A relay has seven push-buttons under a sealed film. Each needs a piece that passes the finger's push from the film to a small switch on the board behind.
Datum: the end of the switch's stem, at rest; heights run towards the finger.
- The stem is round, 3.5 mm in diameter, and stands 6 mm out of the switch body. It moves 0.25 mm and clicks at 1.6 N.
- The film's underside lies at 5.55 mm.
- The front wall has a 9.8 mm hole, from 3.5 to 5.05 mm.
- The piece must not hold the switch down when nobody presses, nor let the finger bottom on the wall before the click.
- It stays on the stem by itself during assembly.
- Gloved fingers; 140,000 a year.

Two heights settle this piece. Its top is at 5.4 mm, 0.15 mm under the film, so the film does not preload the switch. Fully pressed it is at 5.15 mm, still 0.1 mm above the wall, so the click comes first.

The finger's end is a disc of 9 mm, 0.4 mm clear of its hole all round, and 1.6 mm thick. Its underside stays above the wall's back face even when pressed, so the disc is always guided by the hole.

A sleeve reaches 2.5 mm down over the stem, and an inner shoulder rests on the stem's end to carry the push. The bore is 0.1 mm clear of the stem a side. Three small ribs reach 0.1 mm into the stem's circle and crush as the key is pushed on. They grip without a tight bore tolerance, which suits a multi-cavity mould in PC-ABS V0. The middle is hollow up to the disc, to avoid a thick core that would sink the top.

The model, in FreeCAD:

```python
"""Key."""

import FreeCAD as App
import Part
from FreeCAD import Vector

FRONT = 115.9
OVERLAY_T = 0.15
FACE_IN = 113.7
LCD_H = 7.6
PANE_SEAT = 0.5
KEY_D = 9
KEY_T = 1.6
KEY_GAP = 0.15
SWITCH_H = 9.5
BUTTON_D = 3.5
SPACER_H = 3
PCB = 1.6
LCD_Z = FACE_IN - PANE_SEAT - 0.3 - LCD_H
BOARD_TOP = LCD_Z - PCB - SPACER_H
KEY_TOP = FRONT - OVERLAY_T - KEY_GAP - BOARD_TOP - SWITCH_H

under, r, bore = KEY_TOP - KEY_T, KEY_D / 2, BUTTON_D / 2 + 0.1

cap = Part.makeCone(r, r - 0.05, KEY_T, Vector(0, 0, under))
stem = Part.makeCone(bore + 1, bore + 1.1, under + 2.5, Vector(0, 0, -2.5))
socket = Part.makeCylinder(bore, 2.5, Vector(0, 0, -2.5))
hollow = Part.makeCone(bore - 0.55, bore - 0.6, under)
key = cap.fuse(stem).cut(socket).cut(hollow)

ribs = []
for i in range(3):
    rib = Part.makeCylinder(0.4, 2, Vector(bore + 0.2, 0, -2))  # crush ribs grip the switch's stem
    ribs.append(rib.rotated(Vector(0, 0, 0), Vector(0, 0, 1), i * 120))

result = key.multiFuse(ribs).removeSplitter()
Part.show(result)
```
